This is the fixed body of a robot joint reducer and the outer race of its output bearing; 3,000 are needed a year. Heights are from its output face. Thirty-two crossed rollers, 4 mm thick and 3.9 mm long, run on a 42.5 mm circle at 9 mm, around a one-piece inner race that is already in place when they go in. They bring 64 Nm of tilt and 640 N of side load. A lip seal 48 mm across and 4 mm wide enters at the output face. At 19.5 mm a toothed ring seats, with a 49.495 mm spigot 5 mm long that carries an O-ring; a thin cup 42.2 mm across flexes inside it, with its floor at 13.7 mm. The body fits a 62 mm bore. Ten M3 bolts pass through on a 56 mm circle, and five M2 x 6 screws hold the ring on the same circle, midway between bolts, with 2.3 mm under their heads.

Since the inner race is whole and already in place, the rollers need their own way in. I keep this race whole too and give it a 6 mm radial hole, wide enough for a roller's 5.4 mm diagonal. A plug will fill the hole, held by a 2 mm pin from the ring's side, where the ring then covers it. A 1.5 mm hole behind lets the pin be driven out again.

The 90° track is cut straight into the body, because only 2.0 mm of steel remains between it and the bolt holes. That calls for 100Cr6: turned from bearing tube, drilled and tapped soft, then induction hardened at the track. Track and seats are ground in one holding, with the plug pinned in. A 1 mm relief at the track's apex clears the wheel and holds grease.

The spigot seat is 49.5 mm, for 0.005 mm of play, and 5.5 mm deep, so the ring lands on its face. Both seal seats have a 25° lead-in to spare the rubber.

The part in OpenSCAD (millimetres):

```openscad
// Housing.

$fn = 96;
BODY_FN = 180;
eps = 0.01;

EDGE = 0.3;  // chamfer on rims, pilots and seats
BREAK = 0.15;  // chamfer on thin rings and hole mouths
UNDERCUT = 0.3;  // grinding relief at shoulders and at the floors of bores
DRILL_POINT = 140;
BODY_D = 62;
BOLT_CIRCLE = 56;
BOLTS = 10;
BOLT_HOLE = 3.5;
BODY_SCREWS = 5;
BODY_SCREW_ANGLE = 92;
BOLT_ANGLE = BODY_SCREW_ANGLE + 180 / BOLTS;
BODY_SCREW_D = 2;
SPIGOT_SEAT_D = 49.5;
SPIGOT_H = 5;
CUP_ROOM_D = 45;
ROLLER_CIRCLE = 42.5;
ROLLER_D = 4;
TRACK_AT = 9.5;  // from the inner race's output face, which stands OUTPUT_PROUD beyond this body's
TRACK_DEPTH = ROLLER_D / sqrt(2);  // roller centre to the apex of a 90 degree track, with no clearance
TRACK_GAP = 0.4;  // roller circle to each ring's land
RELIEF_W = 1;  // grinding relief and grease channel at the apex
RELIEF_PAST = 0.2;
OUTER_LAND_D = ROLLER_CIRCLE + 2 * TRACK_GAP;
LAND_W = 7.4;
OUTPUT_PROUD = 0.5;
HOUSING_H = 19.5;
HOUSING_TRACK_Z = TRACK_AT - OUTPUT_PROUD;
SPIGOT_SEAT_H = SPIGOT_H + 0.5;
SEAL_D = 48;
SEAL_SEAT_H = 4.3;
SEAL_LEAD = 0.6;  // lead-in wherever rubber passes
SEAL_LEAD_ANGLE = 25;
SEAL_LEAD_R = SEAL_LEAD * tan(SEAL_LEAD_ANGLE);
BODY_TAP_H = 4.5;
BODY_DRILL_H = 5.7;
PLUG_D = 6;
PLUG_ANGLE = BODY_SCREW_ANGLE - 3 * 360 / BOLTS;  // at the side, where a hanging load presses least
PIN_D = 2;
PIN_R = 27.5;
PIN_REAM_H = 16.4;
PIN_DRILL_H = 17.1;
KNOCK_OUT_D = 1.5;  // the pin is driven out again to load the rollers
REAM_STOCK = 0.1;
PITCH = 0.4;  // ISO 261 coarse thread, M2

land_top = HOUSING_TRACK_Z + LAND_W / 2;
seat_z = HOUSING_H - SPIGOT_SEAT_H;

// The height of a drill's point.
function point_height(d) = d / 2 / tan(DRILL_POINT / 2);

// (radius, z) corners of the outer roller track, rising.
function track(z) =
    let (
        half = [
            [TRACK_GAP, TRACK_DEPTH - TRACK_GAP],
            [TRACK_DEPTH - RELIEF_W / 2, RELIEF_W / 2],
            [TRACK_DEPTH + RELIEF_PAST, RELIEF_W / 2]
        ],
        r = ROLLER_CIRCLE / 2
    )
    concat(
        [for (p = half) [r + p[0], z - p[1]]],
        [for (i = [2:-1:0]) [r + half[i][0], z + half[i][1]]]
    );

module polar_array(r, count, start) {
    for (i = [0:count - 1])
        rotate([0, 0, start + i * 360 / count])
            translate([r, 0, 0])
                children();
}

// The room of a tapped or reamed hole under z = 0: chamfer, finished length, drilled length and point.
module blind_hole(d, depth, drill_d, drill_depth) {
    rotate_extrude()
        polygon([
            [0, eps],
            [d / 2 + BREAK, eps],
            [d / 2 + BREAK, 0],
            [d / 2, -BREAK],
            [d / 2, -depth],
            [drill_d / 2, -depth],
            [drill_d / 2, -drill_depth],
            [0, -drill_depth - point_height(drill_d)]
        ]);
}

// A through hole with both mouths chamfered.
module bolt_hole() {
    r = BOLT_HOLE / 2;
    rotate_extrude()
        polygon([
            [0, -eps],
            [r + BREAK, -eps],
            [r + BREAK, 0],
            [r, BREAK],
            [r, HOUSING_H - BREAK],
            [r + BREAK, HOUSING_H],
            [r + BREAK, HOUSING_H + eps],
            [0, HOUSING_H + eps]
        ]);
}

// The section of the grinding relief where a ground diameter meets a shoulder, with its middle at z.
module grinding_relief(d, z, width = RELIEF_W) {
    translate([d / 2, z])
        square([2 * UNDERCUT, width], center = true);
}

module body_section() {
    polygon([
        [0, 0],
        [BODY_D / 2 - EDGE, 0],
        [BODY_D / 2, EDGE],
        [BODY_D / 2, HOUSING_H - EDGE],
        [BODY_D / 2 - EDGE, HOUSING_H],
        [0, HOUSING_H]
    ]);
}

// seal seat, outer track, room for the cup, spigot seat
module bore_section() {
    polygon(concat(
        [
            [-eps, -eps],
            [SEAL_D / 2 + SEAL_LEAD_R, -eps],
            [SEAL_D / 2 + SEAL_LEAD_R, 0],
            [SEAL_D / 2, SEAL_LEAD],
            [SEAL_D / 2, SEAL_SEAT_H],
            [OUTER_LAND_D / 2, SEAL_SEAT_H]
        ],
        track(HOUSING_TRACK_Z),
        [
            [OUTER_LAND_D / 2, land_top],
            [CUP_ROOM_D / 2, land_top],
            [CUP_ROOM_D / 2, seat_z],
            [SPIGOT_SEAT_D / 2, seat_z],
            [SPIGOT_SEAT_D / 2, HOUSING_H - SEAL_LEAD],
            [SPIGOT_SEAT_D / 2 + SEAL_LEAD_R, HOUSING_H],
            [SPIGOT_SEAT_D / 2 + SEAL_LEAD_R, HOUSING_H + eps],
            [-eps, HOUSING_H + eps]
        ]
    ));
    grinding_relief(SEAL_D, SEAL_SEAT_H - RELIEF_W / 2);
    grinding_relief(SPIGOT_SEAT_D, seat_z + RELIEF_W / 2);
}

module housing() {
    difference() {
        rotate_extrude($fn = BODY_FN)
            difference() {
                body_section();
                bore_section();
            }

        polar_array(BOLT_CIRCLE / 2, BOLTS, BOLT_ANGLE)
            bolt_hole();

        translate([0, 0, HOUSING_H])
            polar_array(BOLT_CIRCLE / 2, BODY_SCREWS, BODY_SCREW_ANGLE)
                blind_hole(BODY_SCREW_D, BODY_TAP_H, BODY_SCREW_D - PITCH, BODY_DRILL_H);

        // the circular spline covers this hole and keeps the pin in
        rotate([0, 0, PLUG_ANGLE])
            translate([PIN_R, 0, 0]) {
                translate([0, 0, HOUSING_H])
                    blind_hole(PIN_D, PIN_REAM_H, PIN_D - REAM_STOCK, PIN_DRILL_H);
                translate([0, 0, -eps])
                    cylinder(d = KNOCK_OUT_D, h = HOUSING_H / 2);
            }

        // loading hole
        translate([0, 0, HOUSING_TRACK_Z])
            rotate([0, 90, PLUG_ANGLE])
                cylinder(d = PLUG_D, h = BODY_D);
    }
}

housing();
```
